Each driven wheel of an indoor robot moves up and down on two upright guides. Design the guide; 4,000 are needed a year.

Heights are from the top of the lower plate.

- The lower plate is 8 mm thick and the upper one 3 mm, with its underside at 188. Both have reamed 10 mm holes in line, and their outer faces can be reached with a screwdriver.
- Two 12 mm linear ball bushings run on each guide, centred at 41 and 113 at rest. They travel 20 down and 13 up.
- The bushings push sideways in opposite directions, with up to 160 N each including shocks.
- The upper plate goes on last and must be drawn down against springs.
- Dry indoor air.

Ball bushings run directly on the guide, so it has to be hard and ground: 12 mm hardened shaft, with only its ends turned.

Bending is mild. The couple of 160 N × 72 mm gives end reactions of 61 N over the 188 mm span. With the wheel fully down, the moment is 61 × 95 = 5.8 N m, or about 34 MPa.

Position matters more than strength. Each end has a 9.98 mm spigot for the reamed hole, and its shoulder sets the plates 188 mm apart. The spigots are 7.5 and 2.7 mm long, a little shorter than the plates are thick, so a washer clamps the plate and not the spigot's end.

An M6 thread, 20 mm deep in the soft core of each end, holds the plates and pulls the upper one down against the springs. A 0.3 mm chamfer at the top leads the bushings on. Turning from the ground face keeps spigots and running surface concentric.

The part in build123d (millimetres):

```python
"""Guide. z = 0 is the shoulder that stands on the base plate."""

import math
from build123d import *

TRUNK_FOOT = (229, 266)
TRUNK_Z = TRUNK_FOOT[1]
BASE_Z = 70
BASE_T = 8
BASE_TOP = BASE_Z + BASE_T
DECK_Z = TRUNK_Z
PITCH = {3: 0.5, 4: 0.7, 5: 0.8, 6: 1}
CHAMFER = 0.5
GUIDE_D = 12
SPIGOT_D = 10
SPIGOT_PLAY = 0.02
SPIGOTS = (7.5, 2.7)
GUIDE_TAP_DEPTH = 20


def tan(angle):
    return math.tan(math.radians(angle))


def turned(*points, half=180, middle=0):
    """A body of revolution about z through (radius, height) points, half degrees to each side of middle."""
    with BuildPart() as body:
        with BuildSketch(Plane.XZ.rotated((0, 0, middle - half - 90))):
            Polygon(*points, align=None)
        revolve(axis=Axis.Z, revolution_arc=2 * half)
    return body.part


def tapped_hole(thread, depth):
    """A blind thread down from z = 0, with its tap drill four pitches deeper."""
    core, deep = thread - PITCH[thread], depth + 4 * PITCH[thread]
    return turned((0, 0), (thread / 2, 0), (thread / 2, -depth), (core / 2, -depth), (core / 2, -deep), (0, -deep - core / 2 / tan(59)))


GUIDE_H = DECK_Z - BASE_TOP

r, pilot, low, high, c = GUIDE_D / 2, (SPIGOT_D - SPIGOT_PLAY) / 2, -SPIGOTS[0], GUIDE_H + SPIGOTS[1], CHAMFER
with BuildPart() as guide:
    with BuildSketch(Plane.XZ):
        Polygon((0, low), (pilot - c, low), (pilot, low + c), (pilot, 0), (r, 0), (r, GUIDE_H - 0.3), (r - 0.3, GUIDE_H), (pilot, GUIDE_H), (pilot, high - c), (pilot - c, high), (0, high), align=None)
    revolve(axis=Axis.Z)
    with Locations(Pos(0, 0, high), Pos(0, 0, low) * Rot(180, 0, 0)):
        add(tapped_hole(6, GUIDE_TAP_DEPTH), mode=Mode.SUBTRACT)

result = guide.part
```
